- Sits between the underside of a servo's circuit board and its aluminium cover. It brings the heat of the power switches to the cover and presses the board against its ledge.
- The cover's floor lies 2.4 mm below the board. Switches and chips hang down by 0.8 to 1.0 mm, soldered pin ends by 0.6 mm.
- The cover's pocket is 36.6 x 16.6 mm, with its corners cut off by about 4.3 mm.
- It must insulate up to 8.4 V, and work at about 100 °C.
- The cover is taken off for repairs.
- One for each servo, 5,000 a year.

Parts of different heights need one soft layer that reaches them all. I take a heat-conducting silicone gap filler, 2.0 mm thick. Between the cover's floor and the chips there are 1.4 to 1.6 mm, so it is squeezed by 20 to 30%. That is enough to wet the chips and push the board upward. The pin ends sink into it and stay insulated from the metal.

The outline follows the pocket with a gap of 0.4 mm all round, 35.8 x 15.8 mm, because squeezed silicone has to spread somewhere. Its corners are cut like the pocket's and rounded.

It has no holes and a constant thickness, so a steel-rule die cuts it straight from the roll. The tacky surface keeps it in the cover while the servo is closed.

CAD program (FreeCAD, mm):

```python
"""Insulating pad."""

import math
import FreeCAD as App
import Part
from FreeCAD import Vector

CASE_L = 40
CASE_W = 20
REBATE_WALL, REBATE_CORNER, REBATE_R = 1, 4.75, 2.8
BAY_R = 2.2
COVER_LIP_W = 0.7
PAD_T, PAD_GAP = 2, 0.4  # squeezed 20 to 30% by switches and chips, it cools them and holds the board on its ledge


def octagon(inset):
    """A rectangle with cut and rounded corners, set in by so much from the case's 38 x 18 recess for board and cover; COVER_LIP_W gives the cover's pocket."""
    x, y = CASE_L / 2 - REBATE_WALL - inset, CASE_W / 2 - REBATE_WALL - inset
    cut = REBATE_CORNER - inset * (2 - math.sqrt(2))
    r = max(REBATE_R - inset, BAY_R)
    corners = [
        Vector(x, cut - y, 0),
        Vector(x, y - cut, 0),
        Vector(x - cut, y, 0),
        Vector(cut - x, y, 0),
        Vector(-x, y - cut, 0),
        Vector(-x, cut - y, 0),
        Vector(cut - x, -y, 0),
        Vector(x - cut, -y, 0),
    ]
    # every corner turns by 45 degrees
    setback = r * math.tan(math.pi / 8)
    depth = r / math.cos(math.pi / 8) - r
    edges = []
    for i, p in enumerate(corners):
        q = corners[(i + 1) % 8]
        to_last = (corners[i - 1] - p).normalize()
        to_next = (q - p).normalize()
        inward = (to_last + to_next).normalize()
        end = p + to_next * setback
        edges.append(Part.Arc(p + to_last * setback, p + inward * depth, end).toShape())
        edges.append(Part.LineSegment(end, q - to_next * setback).toShape())
    return Part.Face(Part.Wire(edges))


outline = octagon(COVER_LIP_W + PAD_GAP)
pad = outline.extrude(Vector(0, 0, PAD_T))

result = pad
Part.show(result)
```
